- Closes the rear of a sheet hood over a robot's counterbalance cylinder, and ties the hood to the cylinder.
- Datum: the cylinder's axis, seen from the rear.
- Hood: 2 mm steel sheet. Inside, its crown has a radius of 330 mm over ±26° and tops out 164 mm above the axis. On each side a 4 mm flat and a shoulder of 30 mm radius follow, then legs that lean in by 15° and end about 124 mm below the axis. Along the outside of each leg runs a welded strip, 12 mm wide and 6 mm thick, which starts 4 mm below the shoulder and butts against this part.
- Cylinder: four M6 threads at ±88 mm up and down and ±80 mm across.
- Column: the hood swings with the cylinder. At the steepest, the column's bracket leaves this part room down to 152 mm below the axis.
- Carries part of the hood's weight, and knocks; no force from the cylinder.
- People pass close by, so the lower corners must not catch clothing.
- 300 a year.

A flat plate is enough, because the hood itself brings the depth. I cut it by laser from DC01, the hood's own steel, which welds to it readily.

The plate follows the hood's outline and stands 4 mm outside it. This ledge takes a fillet weld and forgives small errors in the rolled arch. The rounded lower corners narrow it to 1.8 mm at the ends of the legs, so the weld stops 15 mm above them, and the legs are held in place while it is laid. The weld also leaves out the 12 mm where each strip meets the plate. At its widest the plate is 342 mm across, and it tapers downward with the legs.

It reaches about 149 mm below the axis, some 25 mm past the hood's legs, and so covers their ends from behind. With the cylinder at its steepest, that leaves 3 mm above the column's bracket, so the plate must not grow downward. The two lower corners are rounded to 50 mm, so they do not catch.

Four 6.6 mm holes meet the cylinder's threads. The plate is 3 mm thick against the hood's 2, as the screws clamp it directly. No bends are needed, and the part comes off the laser ready for welding.

CAD program (CadQuery, mm):

```python
"""Hood end. The origin is on the cylinder's axis; x is up, y across, and the face at z = 3 bears on the hood."""

import math
import cadquery as cq

CLEARANCE = {3: 3.4, 4: 4.5, 5: 5.5, 6: 6.6, 8: 9, 10: 11, 12: 13.5, 16: 17.5, 20: 22, 24: 26}


def polar(r, angle, x=0, z=0):
    return x + r * math.cos(math.radians(angle)), z + r * math.sin(math.radians(angle))


HOOD_TOP = 164
HOOD_CROWN = (330, 26)
HOOD_SHOULDER = (30, 79)
HOOD_FLAT = 4
HOOD_T = 2
HOOD_END_T = 3
HOOD_END_LEG = 250
HOOD_END_SCREWS_AT = (176, 160)

HOOD_LEAN = HOOD_CROWN[1] + HOOD_SHOULDER[1]
HOOD_KNUCKLE = polar(HOOD_FLAT, HOOD_CROWN[1] + 90, *polar(HOOD_CROWN[0] - HOOD_SHOULDER[0], HOOD_CROWN[1], HOOD_TOP - HOOD_CROWN[0]))  # the centre of a shoulder


def hood_outline(out, leg):
    """A shallow crown, two round shoulders and two legs that lean in."""
    (crown, turn), shoulder = HOOD_CROWN, HOOD_SHOULDER[0] + out
    far = [polar(crown + out, turn, HOOD_TOP - crown), *(polar(shoulder, a, *HOOD_KNUCKLE) for a in (turn, (turn + HOOD_LEAN) / 2, HOOD_LEAN))]
    far.append(polar(leg, HOOD_LEAN + 90, *far[3]))
    near = [(x, -y) for x, y in far]
    return (
        cq.Workplane("XY")
        .moveTo(*near[0])
        .threePointArc((HOOD_TOP + out, 0), far[0])
        .lineTo(*far[1])
        .threePointArc(far[2], far[3])
        .lineTo(*far[4])
        .lineTo(*near[4])
        .lineTo(*near[3])
        .threePointArc(near[2], near[1])
        .close()
    )


result = (
    hood_outline(HOOD_T + 4, HOOD_END_LEG)
    .extrude(HOOD_END_T)
    .edges("|Z")
    .edges("<X")
    .fillet(50)
    .faces(">Z")
    .workplane(origin=(0, 0, 0))
    .rect(*HOOD_END_SCREWS_AT, forConstruction=True)
    .vertices()
    .hole(CLEARANCE[6])
)
```
